This closes the filling neck of a spray tank holding farm chemicals, and is opened many times a day with wet gloves. Measured down from the neck's end face, an M100 x 3 outside thread runs from 3 to 18.5 mm, and a flange follows at 23 mm. A flat rubber seal, 100.6 mm outside, 79 mm inside and 2 mm thick, has to stay in the part when it comes off. Air must enter as the pump empties the tank, through a rubber valve with a 13.5 mm barrel and a 16 mm flange that hangs into the neck's 80 mm opening. Over the valve goes a soft stopper that grips a 17 mm boss, 6 mm high; its tether loops over a 4 mm stud 47.7 mm away. 300 a year.

PP stands up to most farm chemicals and moulds well. A mould that unscrews itself from the thread would cost too much for 300 a year, so the cup is moulded plain and the thread is cut on a lathe.

The cup is 26 mm high with a 2.6 mm wall; inside the seal's seat, a shallow recess leaves the top 2 mm thick. With the seal squeezed by 0.4 mm, its mouth stops about 1 mm above the flange, so the seal always closes first. Behind the thread, the bore opens to 100.3 mm. The 100.6 mm seal is pressed in there and stays with the cap. For wet gloves there are 24 ribs round the outside, which bring it to 111 mm.

The vent is a 13 mm hole through the boss, half a millimetre tighter than the valve's barrel. It stands 23 mm off centre, so the valve hangs well inside the neck's opening. Boss and stud each end in a small bead that keeps the stopper and its tether from slipping off.

The model, in build123d:

```python
"""Filler cap."""

from math import radians, tan
from build123d import *

NECK_D = 100
NECK_PITCH = 3
CAP_UNDERCUT = 7
UNDERCUT_LEDGE = 0.3
SEAL_SEAT = 0.3
CAP_SEAL_BORE = 79
FIT_DRAFT = 0.55
CAP_WALL, CAP_H, CAP_EDGE, CAP_RIBS, CAP_RIB, CAP_RECESS = 2.6, 26, 4, 24, (3, 3), 0.6
VENT, VENT_D, VENT_BORE, VENT_H = (22, -6), 17, 13, 6
TETHER = (-4, 34)
TETHER_STUD_D = 4
TETHER_T = 1.5
STOPPER_BEAD = 0.15
UP = (Align.CENTER, Align.CENTER, Align.MIN)
DOWN = (Align.CENTER, Align.CENTER, Align.MAX)


def cap_hollow(bore, pitch, height):
    """The thread, and behind it the undercut that keeps the seal; it ends on a ledge, clear of the seal's seat."""
    with BuildPart() as hollow:
        Cylinder(bore / 2 - 0.54 * pitch, UNDERCUT_LEDGE, align=DOWN)
        with Locations((0, 0, -UNDERCUT_LEDGE)):
            Cylinder(bore / 2, height - CAP_WALL - UNDERCUT_LEDGE, align=DOWN)
            Cylinder((bore + SEAL_SEAT) / 2, CAP_UNDERCUT - UNDERCUT_LEDGE, align=DOWN)
    return hollow.part


def screw_cap(bore, pitch, height, ribs):
    """A ribbed cup, its mouth down; z = 0 is the inside of its top."""
    with BuildPart() as cap:
        with Locations((0, 0, CAP_WALL - height)):
            Cone(bore / 2 + CAP_WALL + height * tan(radians(1)), bore / 2 + CAP_WALL, height, align=UP)
        fillet(cap.edges().sort_by(Axis.Z)[-1], CAP_EDGE - 1)
        with BuildSketch(Plane.XY.offset(CAP_WALL - height)):
            with PolarLocations(bore / 2 + CAP_WALL + 1, ribs):
                RectangleRounded(CAP_RIB[0] + 1, CAP_RIB[1], 1)
        extrude(amount=height - CAP_EDGE, taper=1)
        add(cap_hollow(bore, pitch, height), mode=Mode.SUBTRACT)
    return cap.part


def vent_hole():
    """The vent, and the shallow recess inside the seal's seat."""
    with BuildPart() as hole:
        Cone(CAP_SEAL_BORE / 2 - 1, CAP_SEAL_BORE / 2 - 2, CAP_RECESS, align=UP)
        with Locations(VENT):
            Cone(VENT_BORE / 2 + 0.15, VENT_BORE / 2, CAP_WALL + VENT_H, align=UP)
    return hole.part


with BuildPart() as cap:
    add(screw_cap(NECK_D, NECK_PITCH, CAP_H, CAP_RIBS))
    with Locations((*VENT, CAP_WALL)):
        Cone(VENT_D / 2 + VENT_H * tan(radians(FIT_DRAFT)), VENT_D / 2, VENT_H, align=UP)
    with Locations((*TETHER, CAP_WALL)):
        Cylinder(TETHER_STUD_D / 2, 2 * TETHER_T, align=UP)
    for at, d, top in ((VENT, VENT_D, VENT_H), (TETHER, TETHER_STUD_D, 2 * TETHER_T)):      # beads that keep the stopper on
        with Locations((*at, CAP_WALL + top)):
            Cone(d / 2 + STOPPER_BEAD, d / 2, 1, align=DOWN)
    add(vent_hole(), mode=Mode.SUBTRACT)

result = cap.part
```
